A small trailing wheel supports the front of a household floor robot.

- It turns on a fixed steel pin, 2 mm across, 9 mm above the floor.
- The fork's cheeks stand 12.3 mm apart at its plate and, with their draft, 12.5 mm at the pin; the plate is 20.8 mm above the floor.
- The pin trails the swivel axis by 6 mm. The fork swivels fully round in a well 32 mm across, whose edge is 10 mm above the floor.
- Normal load is a few newtons. If the robot is put down nose first, it may take 20 N.
- Travel is 0.3 m/s for up to three hours a day, on wood, tile and carpet.
- It must turn on the spot without scuffing, and run without oil among hair, grit and mop water.
- 30,000 are needed a year.

The pin's height fixes the radius at 9 mm. With 6 mm of trail the tread's shoulders sweep a radius of 15.1 mm, 0.9 mm inside the well. At 0.3 m/s the wheel turns at about 320 rpm, slow enough for a plain plastic bore.

I mould it in PA6, which is tough and runs on a steel pin without oil. The 2.1 mm bore is as long as the fork allows: a 12 mm hub leaves about 0.25 mm at each cheek. Even the 20 N knock is then only 20 / (2 × 12) = 0.8 MPa on the pin.

The tread is 11 mm wide, so that it doesn't cut into carpet, but crowned. It touches a hard floor near its middle and turns on the spot with little scuffing. The crown also gives the two mould halves their draft, with the parting line at its top.

Between hub and rim there is only a 2 mm web in the middle. A solid wheel would sink and go out of round.

CAD program (CadQuery, mm):

```python
"""Caster wheel. The origin is its centre, 9 mm above the floor in use; the pin runs along Z."""

import cadquery as cq

CASTER_R = 9

half = [(1.05, 6), (2.8, 6), (3, 1), (6.6, 1), (6.8, 5.5), (8, 5.5), (CASTER_R - 0.2, 3)]
wheel = (
    cq.Workplane("XZ")
    .polyline([*half, (CASTER_R, 0), *[(r, -z) for r, z in reversed(half)]])
    .close()
    .revolve(360, (0, 0), (0, 1))
)

result = wheel
```
